A drone's 12.5 kg battery pack, 196 x 340 mm, slides onto a flat tray from behind. Six small stops round its foot keep it from shifting: one in front, two on each side and one behind. The rear one is taken off and put back by hand at every battery change, perhaps with gloves on. The pack's underside lies 6 mm above the tray, and its lower edges are rounded to 8 mm. If the drone is tipped on end while it is carried, one stop may bear the pack's whole weight, 123 N. With six in each drone, 600 are needed a year.

One shape can serve all six places: a 60 mm length of 18 x 18 x 2 mm angle in 6061, sawn, drilled, tumbled and anodised.

Its height comes from the pack. The flat of the pack's side begins 6 + 8 = 14 mm above the tray, so an 18 mm upright meets 4 mm of flat, where one under 14 mm would touch only the rounded edge. With 123 N acting there, 12 mm above the top of the 2 mm foot, the upright bends at 123 x 12 / 40 mm³ = 37 MPa.

Two 4.5 mm holes, 40 mm apart, keep the stop from turning. They lie 11 mm from the face toward the pack, which leaves 9 mm to the upright's inner side. A thumb screw with a 16 mm head just turns there, so the rear stop comes off without tools, and the others take ordinary M4 screws.

The part in CadQuery (millimetres):

```python
"""Battery stop."""

import cadquery as cq

SIDES = (-1, 1)
CLEAR = {3: 3.4, 4: 4.5, 5: 5.5, 6: 6.2}
STOP = 18
STOP_WALL = 2
STOP_LENGTH = 60
STOP_SCREW = (20, 11)

STOP_HOLES = [(s * STOP_SCREW[0], STOP_SCREW[1]) for s in SIDES]

stop = (
    cq.Workplane("YZ")
    .polyline([(0, 0), (STOP, 0), (STOP, STOP_WALL), (STOP_WALL, STOP_WALL), (STOP_WALL, STOP), (0, STOP)])
    .close()
    .extrude(STOP_LENGTH / 2, both=True)
)
holes = cq.Workplane("XY").pushPoints(STOP_HOLES).circle(CLEAR[4] / 2).extrude(STOP_WALL)

result = stop.cut(holes)
```
